In the greased, closed gearbox of a robot vacuum cleaner's wheel, this double gear turns freely on a fixed 3 mm steel pin, at up to 920 rpm and with at most 0.08 N·m. Heights are from the gearbox's floor. It is driven by an acetal pinion, module 0.6, 12 teeth, profile shift +0.3, on a centre distance of 14.4 mm, with teeth from 2.95 to 7.85 mm. It drives an acetal wheel, module 0.8, 32 teeth, shift −0.3, at 17.6 mm, with teeth from 8.1 to 12.1 mm. The pin's boss ends at 3.4 mm and the lid is at 12.4 mm. Each robot has two, so 600,000 a year.

The centre distances give 36 teeth for the driven wheel and 12 for the pinion. Twelve standard teeth would be undercut, so the pinion has a +0.3 profile shift and the wheel −0.3.

Both neighbours are acetal, so this gear is PA6, because unlike plastics wear less on each other. The pinion carries 0.08 / 0.0048 = 16.7 N, about 17 MPa at the tooth root over the 4 mm in mesh.

The wheel is 3.6 mm wide and the pinion 4.8 mm, 8.4 mm together, which leaves 0.6 mm of end play. The wheel's face is cored out to a 1.8 mm web, so the rim and web cool alike and the teeth stay round.

The bore is 3.12 mm, free on the pin even when the nylon takes up some moisture, with a lead-in at the wheel's end. A precision mould parts in the web.

The model, in CadQuery:

```python
"""Wheel gear B. z = 0 is the wheel's cored face, 3.7 above the gearbox's floor in the middle of the end play; the pinion points to the lid."""

import math
import cadquery as cq

LEAD_IN = 0.4                               # chamfer at the mouth of a bore
WHEEL_STAGES = [(0.6, 10, 30, 0.4), (0.6, 12, 36, 0.3), (0.8, 12, 32, 0.3), (0.8, 12, 32, 0.3)]  # 64:1


def polar(r, angle):
    return (r * math.cos(math.radians(angle)), r * math.sin(math.radians(angle)))


def teeth(module, count, shift, z=0):
    """Involute teeth of 20 degrees, the first along +x, thinned for a backlash of 0.15 x module in each pair."""
    pitch, pressure = module * count / 2, math.radians(20)
    base, tip, root = pitch * math.cos(pressure), pitch + module * (1 + shift - 0.1 * (shift > 0)), pitch - module * (1.25 - shift)

    def involute(a):
        return math.tan(a) - a

    def half(r):
        return math.degrees(
            (math.pi / 2 + 2 * shift * math.tan(pressure) - 0.075) / count
            + involute(pressure) - involute(math.acos(min(base / r, 1)))
        )

    middle = base + 0.45 * (tip - base)
    outline = cq.Workplane("XY", origin=(0, 0, z)).moveTo(*polar(root, -half(base)))
    for k in range(count):
        a = 360 * k / count
        outline = (
            outline
            .lineTo(*polar(base, a - half(base)))
            .threePointArc(polar(middle, a - half(middle)), polar(tip, a - half(tip)))
            .lineTo(*polar(tip, a + half(tip)))
            .threePointArc(polar(middle, a + half(middle)), polar(base, a + half(base)))
            .lineTo(*polar(root, a + half(base)))
            .lineTo(*polar(root, a + 360 / count - half(base)))
        )
    return outline.close()


def cluster(driven, driving, wheel, pinion, pin):
    """A wheel and the next stage's pinion in one piece; the wheel's outer face is cored out to a web."""
    wheel_gear = teeth(driven[0], driven[2], -driven[3]).extrude(wheel)
    pinion_gear = teeth(driving[0], driving[1], driving[3], z=wheel).extrude(pinion)
    core = (
        cq.Workplane("XY")
        .circle(driven[0] * (driven[2] - 8) / 2)
        .circle((pin + 3) / 2)
        .extrude(wheel - 1.8)
    )
    r, top = (pin + 0.12) / 2, wheel + pinion
    bore = (
        cq.Workplane("XZ")
        .polyline([(0, 0), (r + LEAD_IN, 0), (r, LEAD_IN), (r, top), (0, top)])
        .close()
        .revolve(360, (0, 0), (0, 1))
    )
    return wheel_gear.union(pinion_gear).cut(core).cut(bore)


result = cluster(*WHEEL_STAGES[1:3], 3.6, 4.8, 3)
```
